A gripper lifts plastic cups with two flat fingers. The bare fingers are too slippery and hard, so each needs a gripping face.

- Finger face: flat nylon, 68 mm long and 25 mm wide. The heel end is square with 1.5 mm corners; the tip is a half circle of 12.5 mm radius.
- With the fingers parallel, the bare faces stand 74 mm apart. Cups up to 65 mm across must enter with at least 2 mm to spare on each side.
- The cup and its contents weigh 100 g. Each finger presses with about 11 N.
- Thin cup walls should not be dented by a hard edge.
- Dry rooms; the face wears and will be replaced.
- 40 a year, two on each robot.

Friction is easily enough: 1 N of cup on two faces at 11 N needs a coefficient of only 0.05, and natural rubber on plastic gives many times that. The rubber is there for its softness as much as its grip.

At 2 mm thick it yields round a curved cup and spreads the pressure. Two pads leave 70 mm between the fingers, so a 65 mm cup has 2.5 mm on each side. At 3 mm only 1.5 mm would be left, less than the brief asks.

The pad covers the whole finger face and has the same outline, so no hard nylon edge can touch the cup. It is laser-cut from flat sheet and glued on. With no holes or shaped features, a worn pad is peeled off and a new one put in its place.

CAD program (build123d, mm):

```python
"""Finger pad."""

from build123d import *

HOLDER_L = 68
HOLDER_W = 25
PAD_T = 2


def outline(*corners):
    """A polygon of (x, y) or (x, y, corner radius)."""
    with BuildSketch() as s:
        Polygon(*[c[:2] for c in corners], align=None)
        for x, y, *radius in corners:
            if radius:
                fillet(s.vertices().sort_by_distance((x, y, 0))[0], radius[0])
    return s.sketch


def both_sides(*corners):
    """A polygon that is symmetric about the x axis, from its corners at +y."""
    return outline(*corners, *[(x, -y, *r) for x, y, *r in reversed(corners) if y])


def pad_shape():
    with BuildSketch() as s:
        add(both_sides((0, HOLDER_W / 2, 1.5), (HOLDER_L - HOLDER_W / 2, HOLDER_W / 2)))
        with Locations((HOLDER_L - HOLDER_W / 2, 0)):
            Circle(HOLDER_W / 2)
    return s.sketch


with BuildPart() as p:
    extrude(pad_shape(), amount=PAD_T)

result = p.part
```
